We need a cover for the lower corners of a floor-standing machine. Zero is the corner where the steel stand's two outer faces meet, and heights are from the floor.

Flat panels, 1.2 mm thick, lie on both faces and stop 155 mm short of the corner. The stand has M5 threads on each face, 170 mm from the corner, at 172 and 440 mm. They can hold panel and cover together. A castor's mounting plate sticks out 40 mm past both faces, and the castor swings round below 120 mm. Above, a stone slab overhangs both faces by 55 mm, with its underside at 550 mm.

Shoes and mops will hit it, and it has to come off for access to the castor. All four corners are alike, so 160 a year.

The castor's plate sets the form. The cover has to stand out past it and come back to the panels on both sides. I fold it from one 1.2 mm DC01 blank with five bends: a square corner in the middle, then a 45° facet and a flat flange on each side.

The outer faces stand 50 mm off the stand. That clears the castor's plate by 8.8 mm and stays 5 mm inside the stone's edge. The bends also stiffen the thin sheet against kicks. It runs from 122 to 547 mm, above the castor's swing and 3 mm under the stone.

The flanges lap the panels by about 30 mm, and four M5 screws clamp both sheets to the stand through 6.6 mm holes. The shape is symmetrical about its diagonal, so one part fits every corner. Cut edges are broken 0.3 mm before powder coating.

CAD program (CadQuery, mm):

```python
"""Corner cover. X and Y are zero where its two outer faces meet, 50 mm out from both faces of the stand, which lies toward -X and -Y. Z is zero at its lower edge, 122 mm above the floor."""

import math
import cadquery as cq

TUBE = 80
STAND_X, STAND_Y, STAND_TOP = 770, 945, 480
CASTER_H = 120
CASTER_PLATE_T = 12
STAND_LOW = CASTER_H + CASTER_PLATE_T
LOW_RAIL_Z, TOP_RAIL_Z = STAND_LOW + TUBE / 2, STAND_TOP - TUBE / 2
EDGE_BREAK = 0.3  # brushed on the cut edges before the powder goes on
SKIRT_T = 1.2
SKIRT_LOW = 122
SKIRT_TOP = 547
SKIRT_RECESS, CORNER_FACE, CORNER_REACH = 50, 155, 235
FRONT_SCREW_X = 600
SIDE_SCREW_Y = 775
BEND_R = 2  # inside
SCREW_HOLE_D = 6.6

height = SKIRT_TOP - SKIRT_LOW
step = SKIRT_RECESS - 2 * SKIRT_T
lean = SKIRT_T * math.tan(math.radians(22.5))


def both_legs(half, corner):
    """The whole line of one skin, from its half along Y and its corner."""
    return [*half, corner, *[(y, x) for x, y in half[::-1]]]


outer = both_legs([(-step, -CORNER_REACH), (-step, -CORNER_FACE - step), (0, -CORNER_FACE)], (0, 0))
inner = both_legs(
    [
        (-step - SKIRT_T, -CORNER_REACH),
        (-step - SKIRT_T, -CORNER_FACE - step + lean),
        (-SKIRT_T, -CORNER_FACE + lean),
    ],
    (-SKIRT_T, -SKIRT_T),
)

# The outermost bends on each leg turn the other way from the three between them
tight = [outer[1], outer[5], *inner[2:5]]
wide = [inner[1], inner[5], *outer[2:5]]


def upright_at(points):
    """Passes the upright edges that stand on these points."""
    places = [cq.Vector(x, y, height / 2) for x, y in points]
    return lambda edge: any((edge.Center() - p).Length < 0.01 for p in places)


cover = cq.Workplane("XY").polyline(outer + inner[::-1]).close().extrude(height)
cover = cover.edges("|Z").filter(upright_at(tight)).fillet(BEND_R)
cover = cover.edges("|Z").filter(upright_at(wide)).fillet(BEND_R + SKIRT_T)

# The cut edges on both skins, but for the round holes, which heads and fittings cover
cover = (
    cover.faces("<Z or >Z or <X or <Y")
    .edges()
    .filter(lambda edge: edge.Length() > SKIRT_T + 0.01)
    .chamfer(EDGE_BREAK)
)

# Clearance holes for the screws
rows = [z - SKIRT_LOW for z in (LOW_RAIL_Z, TOP_RAIL_Z)]
back_holes = (
    cq.Workplane("XZ", origin=(0, -step, 0))
    .pushPoints([(FRONT_SCREW_X - STAND_X - SKIRT_RECESS, z) for z in rows])
    .circle(SCREW_HOLE_D / 2)
    .extrude(2 * SKIRT_T)
)
side_holes = (
    cq.Workplane("YZ", origin=(-step, 0, 0))
    .pushPoints([(SIDE_SCREW_Y - STAND_Y - SKIRT_RECESS, z) for z in rows])
    .circle(SCREW_HOLE_D / 2)
    .extrude(-2 * SKIRT_T)
)

result = cover.cut(back_holes).cut(side_holes)
```
